At each end of a linear axis a block holds two urethane rods that catch the carriage if its drive fails. Datum: the base's end face, the bed's centreline and the bed's floor; x points inward.
- The bed is 54 wide, 8 deep and open at the end. The magnet track starts at x = 13.5.
- M4 threads, 9 deep, in the floor at x = 6.5, y = 0 and ±21.5.
- The rods are 10 in diameter and 17 long. Their faces must stand at x = 19. They need 14 mm of free length, because they shorten by 4 mm and bulge.
- The carriage's flat end wall covers y = ±27, from 9.5 above the floor upward. Other parts pass over at 33.
- Impact: 4,500 N outward, shared by both rods.
- Worn rods must be replaceable.
- 1,000 a year.

A 17 mm rod with its face at x = 19 must start at x = 2, so most of it is sunk in the block. The block is 13 thick. Each rod is pressed 0.4 tight into a seat 3 deep, then stands in a 12 mm bore, 8 deep. Shortened from 14 to 10, the rod swells to 10 × √(14/10) = 11.8, so it still fits.

The rods sit at y = ±10.75, between the three screws, and 14.5 above the floor, where they meet the wall fully. A 2.5 mm hole behind each lets air out and a pin in to push the rod out.

The impact tips the block about its outer edge: 4,500 × 14.5/6.5 is 10 kN, or 3.3 kN a screw, within a class 12.9 M4. Counterbores 10 deep leave 12 mm under the heads. Milled 6061 is enough for this solid shape, 53.6 wide and 22 high.

The part in CadQuery (millimetres):

```python
"""Stop block. Closes the lower bed. Its outer face is at x = 0."""

import cadquery as cq

CLEARANCE = {2.5: 2.9, 3: 3.4, 4: 4.5, 5: 5.5, 6: 6.6}
COUNTERBORE = {3: 6.5, 4: 8, 5: 9.5, 6: 11}
STOP_PLAY = 0.2
BLOCK_T, BLOCK_H, BLOCK_BEVEL, BLOCK_SCREWS, BLOCK_CBORE = 13, 22, 1.5, 21.5, 10
BUTTON_D, BUTTON_Y, BUTTON_Z = 10, BLOCK_SCREWS / 2, 14.5
BUTTON_ROOM, BUTTON_SUNK, BUTTON_SEAT, BUTTON_PRESS = 12, 8, 3, 0.4  # most of a lower bumper lies in its block, with room to bulge
VENT_D, VENT_Z = 2.5, 17.5  # lets the air out behind it, and a pin in to push it out

LOWER_BED = 54
STOP_W = LOWER_BED - 2 * STOP_PLAY

block = (
    cq.Workplane("XY")
    .box(BLOCK_T, STOP_W, BLOCK_H, centered=(False, True, False))
    .edges("|X and >Z")
    .chamfer(BLOCK_BEVEL)
    .copyWorkplane(cq.Workplane("XY", origin=(0, 0, BLOCK_H)))
    .pushPoints([(BLOCK_T / 2, k * BLOCK_SCREWS) for k in (-1, 0, 1)])
    .cboreHole(CLEARANCE[4], COUNTERBORE[4], BLOCK_CBORE)
    .copyWorkplane(cq.Workplane("YZ", origin=(BLOCK_T, 0, 0)))
    .pushPoints([(k * BUTTON_Y, BUTTON_Z) for k in (-1, 1)])
    .cboreHole(BUTTON_D - BUTTON_PRESS, BUTTON_ROOM, BUTTON_SUNK, BUTTON_SUNK + BUTTON_SEAT)
    .copyWorkplane(cq.Workplane("YZ", origin=(BLOCK_T, 0, 0)))
    .pushPoints([(k * BUTTON_Y, VENT_Z) for k in (-1, 1)])
    .hole(VENT_D)
)

result = block
```
